A strap tensioner's jaw must close by itself and bite the strap before any tension exists. This spring does that, by turning the jaw's carrier about its pivot. Places are from the pivot axis and from the frame's wall, out toward the open side.

- It sits round a boss of 26.5 mm diameter, 15.7 mm long.
- It presses down with 100 N on the carrier's bridge, whose top lies 16 mm above and 25 mm behind the axis.
- It reacts against a front face of the frame, 19.5 mm ahead and 16.5 to 23 mm below, about 8 mm out from the wall. Another piece starts 23 mm below.
- The carrier swings up 9.5° at each opening.
- Outdoors, wet; 3,000 a year.

The force has to turn an arm about a boss, so a torsion spring round that boss needs no further support. It is bent and coiled from one spring steel wire in a single run, then blackened.

The torque is 100 N x 25 mm = 2.5 N m. In 3 mm wire that is 32 x 2,500 / (π x 27) = 940 MPa, and opening the jaw adds about a sixth. Wire of 2 mm would see over 3,000 MPa, which no spring steel carries.

The coil's mean diameter is 31 mm. Its bore is 28 mm, so it clears the boss by 0.75 mm all round, with room to tighten as it winds. With 3.3 turns at 3.5 mm pitch it takes up 14.6 mm of the boss.

One leg lies across the bridge. The other bends down in front of the frame's face and ends 1.5 mm above the piece below. All bends have a 4 mm radius at the wire's centre.

These sizes are those of the spring as fitted, already wound, with the jaw shut. Made to that shape, it would press on the bridge with nothing instead of 100 N. The 2.5 N m winds the coil by 64 x 2,500 x 31 x 3.3 / (206,000 x 81) = 0.98 rad, or 56°. So it is made, and modelled, in its free shape: the bridge leg turned 56° further down about the axis, which leaves 3.14 turns at 3.67 mm pitch, and a mean diameter of 32.5 mm. Coiled at 31 mm, it would close onto the boss as the jaw opens. At assembly the bridge leg is wound up by those 56°.

The model, in FreeCAD:

```python
"""Main spring, in its free shape, as it is made.

The origin is on the pivot axis, 3 mm inside the face of the frame's wall (y = -3).
-y points out toward the open side, -x ahead and z up.
"""

import math

import FreeCAD as App
import Part
from FreeCAD import Vector

LOBE_R = 16
WALL = (-3, 7)
SEAT_X = 38.5
WIRE_D, COIL_R, COIL_PITCH, COIL_TURNS, COIL_START, LEG_BEND_R = 3, 15.5, 3.5, 3.3, -12, 4  # as fitted
UNWIND = 56  # degrees from the fitted shape to the free one; 0 draws the spring as fitted
FREE_TURNS = COIL_TURNS - UNWIND / 360
GROWTH = COIL_TURNS / FREE_TURNS  # of the coil's radius and pitch, as it unwinds
PIVOT = Vector(58, 58, 0)
COIL_Y = WALL[0] - WIRE_D / 2 - 0.3
COIL_PIECES = 33


def across(y, turn=0):
    """A place on the axis, with its own z toward the open side."""
    tilt = App.Rotation(Vector(1, 0, 0), 90)
    return App.Placement(Vector(0, y, 0), tilt * App.Rotation(Vector(0, 0, 1), turn))


def coil_end(turns):
    """The point on the fitted coil after some turns, and its heading square to the axis."""
    a = math.radians(COIL_START - 360 * turns)
    point = Vector(COIL_R * math.cos(a), COIL_Y - COIL_PITCH * turns, COIL_R * math.sin(a))
    return point, Vector(math.sin(a), 0, -math.cos(a))


def unwound(turns, turn=0):
    """The move that takes a leg from its end of the fitted coil to that of the free one."""
    point, _ = coil_end(turns)
    out = Vector(point.x, 0, point.z) * (GROWTH - 1)
    swing = App.Placement(Vector(0, 0, 0), App.Rotation(Vector(0, 1, 0), turn))
    return swing * App.Placement(out, App.Rotation())


def bent(points, radius):
    """The edges of a line through the points, with its corners rounded."""
    edges, start = [], points[0]
    for before, corner, after in zip(points, points[1:], points[2:]):
        back = (before - corner).normalize()
        ahead = (after - corner).normalize()
        half = back.getAngle(ahead) / 2
        first = corner + back * (radius / math.tan(half))
        last = corner + ahead * (radius / math.tan(half))
        middle = corner + (back + ahead).normalize() * (radius / math.sin(half) - radius)
        edges.append(Part.LineSegment(start, first).toShape())
        edges.append(Part.Arc(first, middle, last).toShape())
        start = last
    edges.append(Part.LineSegment(start, points[-1]).toShape())
    return edges


def main_spring_path():
    """The leg on the bridge, the coil round the boss, and the hook on the frame's front face."""
    step, pitch = FREE_TURNS / COIL_PIECES, COIL_PITCH * GROWTH
    coil = []
    for k in range(COIL_PIECES):
        piece = Part.makeHelix(pitch, pitch * step, COIL_R * GROWTH, 0, True)
        piece.Placement = across(COIL_Y - pitch * step * k, COIL_START - UNWIND - 360 * step * k)
        coil += piece.Edges

    start, heading = coil_end(0)
    end, reach = coil_end(COIL_TURNS)
    rise = heading * -1
    top, front = LOBE_R + WIRE_D / 2, SEAT_X - PIVOT.x - WIRE_D / 2
    leg = [
        Vector(25, -22, top),
        Vector(25, -8, top),
        start + rise * ((top - start.z) / rise.z),
        start,
    ]
    hook = [
        end,
        end + reach * 6.5,
        Vector(front, -11, -6),
        Vector(front, -11, -21.5),
    ]
    # Both legs keep their bends, and move with the ends of the coil
    leg = [unwound(0, UNWIND).multVec(p) for p in leg]
    hook = [unwound(COIL_TURNS).multVec(p) for p in hook]
    return Part.Wire(bent(leg, LEG_BEND_R) + coil + bent(hook, LEG_BEND_R))


leg_start = unwound(0, UNWIND).multVec(Vector(25, -22, LOBE_R + WIRE_D / 2))
profile = Part.Wire(Part.Circle(leg_start, Vector(0, 1, 0), WIRE_D / 2).toShape())
result = main_spring_path().makePipeShell([profile], True, False, 0)
Part.show(result)
```
